Each telescopic arm of a tote fork has a motor at its tip, fed through a small energy chain. The chain needs something to lie and roll on while the arm slides. Left and right arms are mirror images; 600 a year in all.

Datum: the inner arm's outer face, x outward; y along the arm; z from the fork's underside.

- Arm: M3 threads at z = 200, y = -220, -80, 60 and 200.
- Chain: 10 mm across, running on z = 186. Its moving end, 12 x 24, sits at x = 31, y = -242 on two M3 screws 14 apart. With the arm in, the chain lies as far as y = 226.
- A fixed arm stands at x = 40, and the shelf slides past it.
- Below, belt idlers pass with their screw heads up to z = 176.
- Load: the chain's own weight, at up to 0.8 m/s.

The load is only a light chain and its lead, so stiffness over the length is all that counts. An angle of 1.52 mm 5052 gives that. It is laser-cut, bent once and left bare.

The floor is 37 mm wide. That carries the chain at x = 31 and stays 3 mm off the fixed arm. Its underside, at z = 184.5, passes 8 mm over the idlers' screws. The upright flange is 22.5 mm high and takes the four screws to the arm, 140 mm apart.

At 496 mm the shelf reaches past the chain's screwed end at the rear and 12 mm past the point where the chain lifts off in front, so the chain never drops off an edge.

The arms are mirror images, but the shelf is not handed. The chain's two holes are repeated at both ends, so the same piece, turned round, serves the other side.

The part in build123d (millimetres):

```python
"""Lead shelf, placed as on the right arm. x is counted from the fork's middle, so the inner arm's outer face lies at x = 212.76; y from the shelf's own middle, which is the brief's y = -10; z as in the brief.
The tip motor's energy chain is screwed to its rear end and rolls along it. One piece for both arms."""

import math
from build123d import *

SIDES = (1, -1)
SKIN = 1.52
ANGLE = 4.76
SLAB = 7.94
CLEAR = {3: 3.4, 4: 4.5, 5: 5.5, 6: 6.6, 8: 9, 10: 11, 12: 13.5, 16: 17.5}  # ISO 273 clearance holes
SADDLE_H = 9
ARM_X, RAIL_H = 208, 16  # inner member's inside; miniature rail 15 with its carriage
MIDDLE_X = ARM_X + ANGLE + RAIL_H
FIXED_X = MIDDLE_X + SLAB + RAIL_H
LEAD_SHELF, LEAD_SHELF_Y = (496, 37, 186, 207), -10  # length, width, floor, top of the flange
LEAD_SHELF_SCREWS = [(LEAD_SHELF_Y + 140 * k, 200) for k in (-1.5, -0.5, 0.5, 1.5)]
ARM_CHAIN_SCREWS = ((0, -7), (0, 7))
ARM_CHAIN_X = FIXED_X - SADDLE_H
ARM_CHAIN_MOVING = (LEAD_SHELF_Y - LEAD_SHELF[0] / 2 + 16, LEAD_SHELF[2] + SADDLE_H)


def around(centre, offsets):
    return [(centre[0] + x, centre[1] + y) for x, y in offsets]


class Outline(BaseSketchObject):
    """A polygon of corners (x, y) or (x, y, radius); r rounds those that name no radius."""

    def __init__(self, corners, r=0, mode=Mode.ADD):
        at, ends, edges = [Vector(*p[:2]) for p in corners], [], []
        for k, p in enumerate(at):
            radius = corners[k][2] if len(corners[k]) > 2 else r
            a, b = (at[k - 1] - p).normalized(), (at[(k + 1) % len(at)] - p).normalized()
            half = math.acos(max(-1, min(1, a.dot(b)))) / 2
            back = radius / math.tan(half)
            ends.append((p + a * back, p + (a + b).normalized() * (radius / math.sin(half) - radius) if radius else None, p + b * back))
        for (start, middle, end), following in zip(ends, ends[1:] + ends[:1]):
            if middle is not None:
                edges.append(Edge.make_three_point_arc(start, middle, end))
            if (following[0] - end).length > 1e-6:
                edges.append(Edge.make_line(end, following[0]))
        face = Face(Wire(edges))
        super().__init__(face if face.normal_at().Z > 0 else -face, mode=mode)


def drill(d, depth, points, way):
    """Holes from the given points into the part, along way."""
    with Locations(*[Plane(origin=p, z_dir=way) for p in points]):
        Cylinder(d / 2, depth, align=(Align.CENTER, Align.CENTER, Align.MIN), mode=Mode.SUBTRACT)


def folded(line, t, r):
    """The section of a sheet that lies to the left of an open line, bent to an inside radius r."""
    at = [Vector(*p) for p in line]
    ways = [(b - a).normalized() for a, b in zip(at, at[1:])]
    near, far = [], []
    for k, p in enumerate(at):
        a, b = ways[max(k - 1, 0)], ways[min(k, len(ways) - 1)]
        q = p + Vector(-a.Y - b.Y, a.X + b.X) * (t / (1 + a.dot(b)))
        turn = a.cross(b).Z
        radii = (0, 0) if abs(turn) < 1e-9 else (r + t, r) if turn > 0 else (r, r + t)
        near.append((p.X, p.Y, radii[0]))
        far.append((q.X, q.Y, radii[1]))
    return near + far[::-1]


(length, width, floor, top), x = LEAD_SHELF, ARM_X + ANGLE
with BuildPart() as shelf:
    with BuildSketch(Plane.XZ):
        Outline(folded([(x, top), (x, floor - SKIN), (x + width, floor - SKIN)], SKIN, 2))
    extrude(amount=length / 2, both=True)
    drill(CLEAR[3], SKIN, [(x, y - LEAD_SHELF_Y, z) for y, z in LEAD_SHELF_SCREWS], (1, 0, 0))
    drill(CLEAR[3], SKIN, [(*p, floor) for s in SIDES for p in around((ARM_CHAIN_X, s * (ARM_CHAIN_MOVING[0] - LEAD_SHELF_Y)), ARM_CHAIN_SCREWS)], (0, 0, -1))

result = shelf.part
```
